This plate closes the underside of a small quadcopter's frame and clamps four 5 mm thick arms and a central key against a deck above. Measured from the centre of the board stack, with the nose toward -y, M3 screws pass up through it at (0, 0), (±15.25, ±15.25) and (±28.5, ±21.5) mm. Two 5 mm posts stand on it at (±13.2, -24.5), and two camera cheeks are screwed down at (±13.2, -64.3), with their toes hanging in front from y -68.6. An arm brings up to 1.4 N m of bending to its screw, shared with the deck. Cooling air should reach the board above through the gaps between the arms, near (±17, 0). The ground is 10 mm below the plate's top face, and gravel landings are normal. We need 2,000 a year, and the plate should not conduct.

The arms, key, posts and cheeks all bear on one flat face, so a sheet part is enough. I rout it from 2.5 mm phenolic laminate, which insulates and needs no tool of its own. That thickness leaves 7.5 mm to the ground for screw heads.

Thirteen 3.2 mm holes give every M3 screw clearance. The outline spreads to about 67 mm round the arm screws and draws in between them to save mass. Toward the nose it becomes a tongue 30 mm wide, left uncut because it carries the camera cheeks. The tongue widens to 33 mm at its end, which leaves 1.7 mm of laminate beside each cheek screw. It stops at y -67.7, just behind the cheeks' toes.

Two 12 x 5 mm slots at (±17, 0) let air up between the arms. The corners are rounded, which suits a router bit and avoids sharp notches in a brittle sheet.

The part in OpenSCAD (millimetres):

```openscad
// Bottom plate.

$fn = 96;

PLATE_T = 2.5;
ARM_SCREW = [28.5, 21.5];
STACK = 30.5; // standard 30.5 x 30.5 M3 board pattern
FRONT_POST = [13.2, -24.5];
NOSE_SCREW = [FRONT_POST[0], -64.3];
M3_CLEAR = 3.2;
CHIN = -67.7;
BOTTOM_PLATE = [
    [16.5, CHIN, 2], [16.5, -61, 3], [15, -57, 6], [15, -33, 8],
    [17.5, -25.5, 4], [23, -24.5, 4], [31, -27.5, 4], [34.5, -20, 4],
    [24, -9, 8], [24, 9, 8], [34.5, 20, 4], [31, 27.5, 4], [18, 23, 6]
];

function xy(p) = [p[0], p[1]];
function unit(v) = v / norm(v);

// The arc that rounds corner p between its neighbours a and b.
function corner_arc(a, p, b, r) =
    let (
        u = unit(a - p),
        v = unit(b - p),
        half = acos(u * v) / 2,
        centre = p + unit(u + v) * r / sin(half),
        start = p + u * r / tan(half) - centre,
        from = atan2(start[1], start[0]),
        sweep = (180 - 2 * half) * sign(u[1] * v[0] - u[0] * v[1]),
        steps = ceil($fn * abs(sweep) / 360)
    )
    [for (i = [0:steps])
        let (t = from + sweep * i / steps)
        centre + r * [cos(t), sin(t)]];

// A polygon whose corners [x, y, radius] are rounded.
module outline(points) {
    n = len(points);
    polygon([
        for (i = [0:n - 1])
            each corner_arc(xy(points[(i + n - 1) % n]), xy(points[i]),
                            xy(points[(i + 1) % n]), points[i][2])
    ]);
}

function both_sides(half) = concat(
    half,
    [for (i = [len(half) - 1:-1:0]) [-half[i][0], half[i][1], half[i][2]]]
);

function pair(x, y) = [[x, y], [-x, y]];
function four(x, y) = concat(pair(x, -y), pair(x, y));

STACK_HOLES = four(STACK / 2, STACK / 2);
ARM_HOLES = four(ARM_SCREW[0], ARM_SCREW[1]);
KEY_HOLE = [0, 0];
NUT_HOLES = concat(STACK_HOLES, ARM_HOLES, [KEY_HOLE]);

module slot(length, width) {
    hull()
        for (y = [-1, 1] * (length - width) / 2)
            translate([0, y]) circle(d = width);
}

module bottom_sketch() {
    difference() {
        outline(both_sides(BOTTOM_PLATE));
        for (p = pair(17, 0))
            translate(p) slot(12, 5);
    }
}

BOTTOM_HOLES = concat(
    NUT_HOLES,
    pair(FRONT_POST[0], FRONT_POST[1]),
    pair(NOSE_SCREW[0], NOSE_SCREW[1])
);

linear_extrude(height = PLATE_T)
    difference() {
        bottom_sketch();
        for (p = BOTTOM_HOLES)
            translate(p) circle(d = M3_CLEAR);
    }
```
